The front wheels of a rolling toy puppy also work its legs. Each toy has two alike, so 400,000 a year. They are not driven, and run on smooth indoor floors.

Measure y outward from the toy's middle, along the axle, which sits 18 mm above the floor.

- **Axle:** 3 mm steel, ending at y = 39. From y = 30.5 it is knurled to 3.15 mm and has a flat that leaves 2.5 mm. The flats at its two ends face opposite ways. The wheel must turn with it.
- **Belly:** a thrust face at y = 30.5.
- **Leg:** a 5.2 mm peg, parallel to the axle and 6 mm from it, turns in the wheel. The peg's shoulder is at y = 44.5 and its end at y = 38.75, where a 7 mm washer head is screwed on from the inside.

The two wheels' legs must stay half a turn apart. A child's pull on the paw can draw the washer head outward with 103 N for 10 s.

Acetal gives a dry bearing for the peg and grips a knurl well, so wheel, hub and crank can be one moulding. It is a dish 36 mm across and 8 mm wide with a 1.5 mm wall, open toward the body.

The crank eye has a 5.5 mm bore, 5.25 mm long, which leaves 0.5 mm of float between shoulder and washer. At 103 N the washer presses on 14.7 mm², or 7 MPa.

The hub is 6.5 mm across and stops 0.3 mm from the thrust face. Its bore is 2.95 mm, 0.2 mm under the knurl, and 8.2 mm deep, so the axle's end sets the depth. Whether the press fit holds 103 N is to be tested.

A flat in the bore sets the crank angle. It faces the crank eye, because the pocket for the screw's head cuts into the hub there; the flat leaves 1.1 mm of wall, where a round bore would leave 0.6.

The model, in FreeCAD:

```python
"""Front wheel. z points outward along the axle, from the wheel's outer face: z = 0 is the brief's y = 40.5."""

import math

import FreeCAD as App
import Part
from FreeCAD import Vector

WALL = 1.5
LEAST_DRAFT = 0.6
LEAD_IN = 0.3
CRANK_FLANGE_D = 7
LEG_Y = 44.5
WHEEL_D = 36
WHEEL_WIDE = 8
WHEEL_Y = 40.5
AXLE_D = 3
PRESS = 0.05
HUB_D = 6.5
HUB_Y = 30.8
AXLE_FLAT = 2.5
CRANK_R, CRANK_BORE, CRANK_EYE_D, CRANK_FLOAT = 6, 5.5, 8.4, 0.25


def slope(degrees):
    return math.tan(math.radians(degrees))


def section(*corners):
    """A flat face in the xz plane, from its corners (x, z)."""
    points = [Vector(x, 0, z) for x, z in corners]
    return Part.Face(Part.makePolygon(points + points[:1]))


def turned(*corners):
    """A solid of revolution about z, from the corners (radius, z) of its section."""
    return section(*corners).revolve(Vector(0, 0, 0), Vector(0, 0, 1), 360)


def wheel(*tread):
    """A dish, open toward the body, with a crank eye for the leg's peg; tread: its outside from face to rim.
    Its hub is pressed on the axle's knurl up to the bore's floor, and the bore's flat sets the crank."""
    bore, hub, inside = (AXLE_D - PRESS) / 2, HUB_Y - WHEEL_Y, tread[-1][0] - WALL
    eye = LEG_Y - CRANK_FLOAT - WHEEL_Y

    seat = turned((0, hub), (bore + LEAD_IN, hub), (bore, hub + LEAD_IN), (bore, -WALL), (0, -WALL))
    flat = AXLE_FLAT - AXLE_D / 2 - PRESS / 2
    beside = section((flat + LEAD_IN, hub), (AXLE_D, hub), (AXLE_D, 0), (flat, 0), (flat, hub + LEAD_IN))
    beside.translate(Vector(0, -AXLE_D, 0))
    seat = seat.cut(beside.extrude(Vector(0, 2 * AXLE_D, 0)))

    dish = turned((0, 0), *tread, (inside, -WHEEL_WIDE), (inside - 0.15, -WALL), (HUB_D / 2 + 0.15, -WALL), (HUB_D / 2, hub), (0, hub))
    corners = [e for e in dish.Edges if isinstance(e.Curve, Part.Circle) and abs(e.CenterOfMass.z + WALL) < 0.01]
    dish = dish.makeFillet(WALL, corners)
    dish = dish.cut(seat)

    r, mouth, head = CRANK_EYE_D / 2, CRANK_BORE / 2 + (eye + WALL) * slope(LEAST_DRAFT), CRANK_FLANGE_D / 2 + LEAD_IN
    boss = turned((0, 0), (r + 0.5, 0), (r + 0.1, 0.5), (r, eye), (0, eye))
    # the peg's bearing, and room for its screw's head
    bearing = turned((0, hub), (head + 0.1, hub), (head, -WALL), (CRANK_BORE / 2, -WALL), (mouth, eye - LEAD_IN), (mouth + LEAD_IN, eye), (0, eye))
    crank = Vector(CRANK_R, 0, 0)
    dish = dish.fuse(boss.translated(crank)).removeSplitter()
    return dish.cut(bearing.translated(crank)).removeSplitter()


r = WHEEL_D / 2

result = wheel((r - 0.7, 0), (r - WHEEL_WIDE * slope(LEAST_DRAFT), -0.6), (r, -WHEEL_WIDE))
Part.show(result)
```
